The stern cross member of a small underwater vehicle ties the frame together, carries two thrusters and takes the tether's pull. Positions are x from the centreline and z up from the ground; 250 a year.

- Side plates, 12 mm thick, end against its front at x ±83, z 20 to 148. Each has M5 threads at z 34 and 70 and a 4 mm dowel at z 43.
- The deck, 77 mm wide here, lies on it at z 148. Two M5 screws come down at x ±26, 6 mm behind its front.
- Two thruster ducts, 118 mm across, pass at x ±114, z 128. Each is held by M5 screws at x ±66.6, z 80.6 and 175.4, and pushes with 100 N.
- An M6 tether eye at x 0, z 92 pulls 400 N astern.
- Foam is held by M5 screws at x ±34, z 126.
- A 24 mm plug sits at x 0, z 47; its module must come out downward.
- Fresh and sea water.

The part is flat with many holes and stays in water, so I rout it from 12 mm HDPE, which does not corrode and just floats. Its threads are stainless inserts, because polyethylene holds a thread poorly.

The tether decides the middle. Taken as a beam between the side plates, 166 mm apart, the moment is 400 x 166 / 4 = 16,600 N mm. The section through the eye's hole is 78 mm high and 12 mm thick, so the stress is about 9 MPa; HDPE yields near 25.

Two horns rise past the deck to the upper duct screws. At 17 mm wide, a horn sees about 4 MPa from half of one thruster's push. Cut-outs of 119 mm clear the ducts.

A slot 32 mm wide, open at the bottom, lets the module drop with its plug's socket. The side screws have 5.5 mm holes and the dowels 4.1 mm, so the dowels set the position. The corners beside the deck are relieved with 3.2 mm radii, so that the deck's edge seats fully.

The part in CadQuery (millimetres):

```python
"""Transom. Carries the nozzles and takes the tether's pull; the slot lets the power module drop out; its y is the vehicle's z"""

import math
import cadquery as cq

PLATE, DECK_TOP, BAY_HALF, SKID_H = 12, 160, 77, 20
DECK_UNDER, SIDE_X, SIDE_OUT = DECK_TOP - PLATE, BAY_HALF + PLATE / 2, BAY_HALF + PLATE
TRANSOM_Y, TRANSOM_NECK = 443, 39
DECK_TAIL_SCREWS = [(s * 26, TRANSOM_Y + PLATE / 2) for s in (-1, 1)]
TRANSOM_SCREW_Z = (34, 70)
INSERT_D = {4: 5, 5: 6}
DOWEL_SLIP = 4.1
TRANSOM_DOWEL_Z = 43
EYE_Z = 92
SLEEVES = [(-34, 126), (34, 126)]
POD_R = 25
THRUSTER_X, THRUSTER_Z = SIDE_OUT + POD_R, 128
NOZZLE_R = 59
EAR_R = 67
POWER_TOP = 64
TETHER_Z = 17
CLEAR = {2: 2.4, 2.5: 2.9, 3: 3.4, 4: 4.5, 5: 5.5, 6: 6.6}


def drill(d, depth):
    """A blind hole that ends in the drill's point."""
    return (
        cq.Workplane("XY")
        .polyline([(0, 0), (d / 2, 0), (d / 2, -depth), (0, -depth - 0.3 * d)])
        .close()
        .revolve(360, (0, 0), (0, 1))
    )


def polar(radius, angle):
    return radius * math.cos(math.radians(angle)), radius * math.sin(math.radians(angle))


def circle_of(radius, count, start=0):
    return [polar(radius, start + 360 * k / count) for k in range(count)]


EARS = circle_of(EAR_R, 4, 45)
TRANSOM_EARS = [(s * (THRUSTER_X - EARS[0][0]), THRUSTER_Z + t * EARS[0][1]) for s in (-1, 1) for t in (-1, 1)]

horn = THRUSTER_Z + EARS[0][1] + 9

# One half of the outline; a third number rounds that corner
half = [
    (0, POWER_TOP - TETHER_Z + 16),
    (16, POWER_TOP - TETHER_Z + 16, 15),
    (16, SKID_H, 4),
    (SIDE_OUT, SKID_H, 4),
    (SIDE_OUT, THRUSTER_Z - 46),
    (76, THRUSTER_Z - 26),
    (76, horn, 5),
    (TRANSOM_NECK + 12, horn, 8),
    (TRANSOM_NECK, DECK_TOP + 4, 8),
    (TRANSOM_NECK, DECK_UNDER - 6, 3.2),
    (TRANSOM_NECK - 6.5, DECK_UNDER - 6, 3.2),
    (TRANSOM_NECK - 6.5, DECK_UNDER),
    (0, DECK_UNDER),
]

part = cq.Workplane("XY").polyline([c[:2] for c in half]).close().extrude(PLATE)
for u, v, *size in half:
    if size:
        part = part.edges(cq.selectors.NearestToPointSelector((u, v, PLATE / 2))).fillet(size[0])
part = part.mirror("YZ", union=True)

part = (
    part.faces(">Z")
    .workplane(origin=(0, 0, 0))
    .pushPoints([(s * THRUSTER_X, THRUSTER_Z) for s in (-1, 1)])
    .hole(2 * NOZZLE_R + 1)
    .pushPoints([(0, EYE_Z)])
    .hole(CLEAR[6])
    .pushPoints(TRANSOM_EARS + SLEEVES)
    .hole(INSERT_D[5])
    .pushPoints([(s * SIDE_X, z) for s in (-1, 1) for z in TRANSOM_SCREW_Z])
    .hole(CLEAR[5])
    .pushPoints([(s * SIDE_X, TRANSOM_DOWEL_Z) for s in (-1, 1)])
    .hole(DOWEL_SLIP)
)

for x, y in DECK_TAIL_SCREWS:
    part = part.cut(drill(INSERT_D[5], 18).translate((x, DECK_UNDER, PLATE / 2)))

result = part
```
